Upper bearing for a vertical steel axle that swings a shutter through 60° and back, at up to 90° a second. The axle is 7.9 mm in diameter. It passes a 3 mm aluminium plate with a 12 mm hole.

Two retaining clips, 12 mm outside, sit on the axle. The lower one's top face is 0.6 mm below the plate's underside; the upper one's underside is 2.1 mm above the plate's top. They should meet the bearing, not the plate, and the axle should keep 0.6 mm of float each way.

Belt pull gives up to 40 N sideways. The place is dry, at room temperature or a little warmer, and nobody will service it between rentals. One per instrument: 500 a year.

Slow swinging under a small side load suits a plain bush; a ball bearing would only rock over the same 60°. Phosphor bronze wears well against steel if it is greased, and is turned from bar. It holds no oil of its own and would score if run dry, so the bore gets a film of grease at assembly. Nobody will renew it, so it must be a grease that doesn't dry out, such as PFPE.

The body is 12.06 mm in diameter and 3 mm long, so it presses into the plate with 0.06 mm of interference and ends flush below. The bore is 8 mm, 0.1 over the axle. Pressing closes it by about half of that, and the axle still runs free.

A flange, 15 mm across and 1.5 thick, stops the bush at the plate and gives the upper clip a bronze face. That leaves 2.1 − 1.5 = 0.6 mm of float above, equal to the gap below.

Pressure is 40/(8 × 4.5) = 1.1 MPa, low for bronze. Chamfers of 0.3 mm lead the bush into its hole and the axle into the bore.

The part in CadQuery (millimetres):

```python
"""Axle bush."""

import cadquery as cq

PLATE = 3
TIGHT = 0.06
AXLE_D = 8

bore = AXLE_D
edge = 0.3  # lead-in chamfer

result = (
    cq.Workplane("XY", origin=(0, 0, -PLATE))
    .circle((bore + 4 + TIGHT) / 2)
    .extrude(PLATE)
    .faces(">Z")
    .workplane()
    .circle((bore + 7) / 2)
    .extrude(1.5)
    .faces(">Z")
    .workplane()
    .hole(bore)
    # the four rims get a lead-in
    .faces("<Z or >Z")
    .edges()
    .chamfer(edge)
)
```
